Two foot rails run from front to back under a 234 kg benchtop machine. Each holds two levelling feet and part of the floor sheet. 300 rails a year.

Datum: y back from the front base rail's rear face, z up from the frame's underside.

- The rail is joined for good to the front base rail at y = 0 and the rear one at y = 633. Both are 40 mm high, from z = 0.
- Each foot screws into a threaded boss at y = 40 and 593, on the rail's centreline. The boss has a 20 mm spigot, which enters from below to z = 16, and a 30 mm collar that bears on the underside.
- The foot's stem ends at z = 26 and needs 3 mm more height for levelling.
- The floor sheet lies against the underside, on M4 screws at y = 96.5 and 536.5.
- If the bench is uneven, two diagonal feet carry the machine: 1150 N each.

A steel box tube of 40 x 40 x 4 mm gives the feet a stiff seat and leaves room for their stems to rise inside it. The upper wall starts at z = 36, so a stem that ends at 26 has 10 mm above it, more than the 3 mm it needs for levelling.

The feet stand close to the rail's ends, which keeps bending low: 1150 N x 40 mm x 593/633 = 43 N m. The weakest section is at a boss hole, where the lower wall loses 20.25 mm of its width. Even without counting the boss, the stress there is about 12 MPa.

The boss holes are 0.25 mm wider than the spigots, so the bosses drop in before welding. They pass through the lower wall only; the upper wall stays whole. Between them are two M4 threads for the floor, with 5.7 turns in the 4 mm wall.

The tube is sawn to 633 mm, drilled and tapped in a jig, welded in and coated with the frame.

CAD program (build123d, mm):

```python
"""Foot rail. The origin is the tube's centre, at y = 316.5 and z = 20 from the brief's datum."""

from itertools import product as grid
from build123d import *

UP = Rot(0, 0, 0)
DOWN = Rot(180, 0, 0)


def spots(way, xs, ys, zs):
    return [Pos(*point) * way for point in grid(xs, ys, zs)]


def pair(half, middle=0):
    return [middle - half, middle + half]


def within(frames, places):
    return [frame * place for frame in frames for place in places]


DEPTH = 745
BOTTOM = 46
TOP = 960
PANE_T = 5
SEAM = 1
FOOT_X = 560
FOOT_Y = 110
STEM_D = 12
TUBE = 40
TUBE_WALL = 4
TUBE_R = 6
SHEET_T, ROOF_T = 2, 4
ROOF_Z = TOP - PANE_T - SEAM
FRAME_Y = (30, DEPTH - SHEET_T)
FRAME_Z = (BOTTOM + PANE_T, ROOF_Z - ROOF_T)
MID_Y = sum(FRAME_Y) / 2
FRAME_D = FRAME_Y[1] - FRAME_Y[0]
LONG_Y = pair((FRAME_D - TUBE) / 2, MID_Y)
FOOT_BOSS = (30, 4, 20, 16, STEM_D)
FOOT_RAILS = spots(UP, pair(FOOT_X), [MID_Y], [FRAME_Z[0] + TUBE / 2])
FEET = spots(UP, pair(FOOT_X), pair(MID_Y - FOOT_Y, MID_Y), [0])
FOOT_BOSSES = within(FEET, [Pos(Z=FRAME_Z[0]) * DOWN])
FLOOR_AT = Pos(0, MID_Y, FRAME_Z[0] - SHEET_T)
FLOOR_SCREWS = within([FLOOR_AT], spots(DOWN, (-FOOT_X, 0, FOOT_X), pair(220), [0]) + spots(DOWN, pair(FOOT_X / 2), [LONG_Y[1] - MID_Y], [0]))


def disc(d, z0, z1, mode=Mode.ADD):
    with Locations((0, 0, (z0 + z1) / 2)):
        Cylinder(d / 2, abs(z1 - z0), mode=mode)


def holes(places, d, depth, origin=Pos(), above=0):
    """Holes down each place's axis; origin is where the piece stands among these places."""
    with Locations(*[origin.inverse() * place for place in places]):
        disc(d, -depth, above, Mode.SUBTRACT)


def patch(us, vs, radius=0, mode=Mode.ADD):
    with Locations((sum(us) / 2, sum(vs) / 2)):
        size = abs(us[1] - us[0]), abs(vs[1] - vs[0])
        RectangleRounded(*size, radius, mode=mode) if radius else Rectangle(*size, mode=mode)


def box_tube(plane, w, h, length, wall=TUBE_WALL, radius=TUBE_R):
    with BuildSketch(plane) as ring:
        patch(pair(w / 2), pair(h / 2), radius)
        patch(pair(w / 2 - wall), pair(h / 2 - wall), max(radius - wall, 0), Mode.SUBTRACT)
    extrude(ring.sketch, length / 2, both=True)


with BuildPart() as rail:
    box_tube(Plane.XZ, TUBE, TUBE, FRAME_D - 2 * TUBE)
    holes(FOOT_BOSSES, FOOT_BOSS[2] + 0.25, 5, FOOT_RAILS[0])
    holes(FLOOR_SCREWS, 4, 8, FOOT_RAILS[0])

result = rail.part
```
